A muscle sensor in the wall of a prosthetic socket must stay on the skin while the limb swells and shrinks, and this part lies behind it and pushes it inward. The sensor's flat back measures 14 × 30 mm with 2 mm corners; a pocket in the socket's frame, 14.6 × 30.6 mm, has its floor 5 mm behind that back when the socket is empty, and in wear the limb pushes the sensor up to 3 mm toward the floor. The push should be about 2 N with the socket empty and no more than 8 N at full depth, in body warmth and sweat, and 400 parts are needed a year.

The part has to push over a 3 mm stroke in a gap that shrinks from 5 to 2 mm. A block of soft polyurethane foam does this without guides and lets the sensor tilt with the skin.

I make it 6 mm thick. It is then squeezed by 1 mm in the empty socket, so the sensor never rattles, and by 4 mm at full depth. A 5 mm block would start with no push at all. The outline copies the sensor's back, 14 × 30 mm with 2 mm corners, which leaves 0.3 mm to the pocket on every side.

Over about 420 mm² the wanted forces mean 5 kPa at the start and 19 kPa at the end, and the foam grade is chosen for those two values, at 17% and 67% squeeze. It must also be a polyether foam, because warmth and sweat break polyester foam down, and one with a low compression set: once the block has lost 1 mm for good, a quarter of its deepest squeeze, nothing pushes the sensor in the empty socket. The shape is flat with straight sides, so it is cut by laser from sheet and needs no tool.

CAD program (build123d, mm):

```python
"""Electrode cushion. It keeps the contacts on the skin with 2 to 8 N: they follow the limb over the sensor's stroke of 3 mm.
It is drawn unsqueezed: z = 0 lies on the sensor's back, and z points to the pocket's floor."""

from build123d import *

ELECTRODE = (14, 26, 4.6)
ELECTRODE_CORNER = 2
ELECTRODE_EARS = (30, 1.6)
CUSHION_T = 6


def cushion_outline(grow=0.0):
    with BuildSketch() as outline:
        RectangleRounded(ELECTRODE[0] + 2 * grow, ELECTRODE_EARS[0] + 2 * grow, ELECTRODE_CORNER + grow)
    return outline.sketch


with BuildPart() as cushion:
    extrude(cushion_outline(), amount=CUSHION_T)

result = cushion.part
```
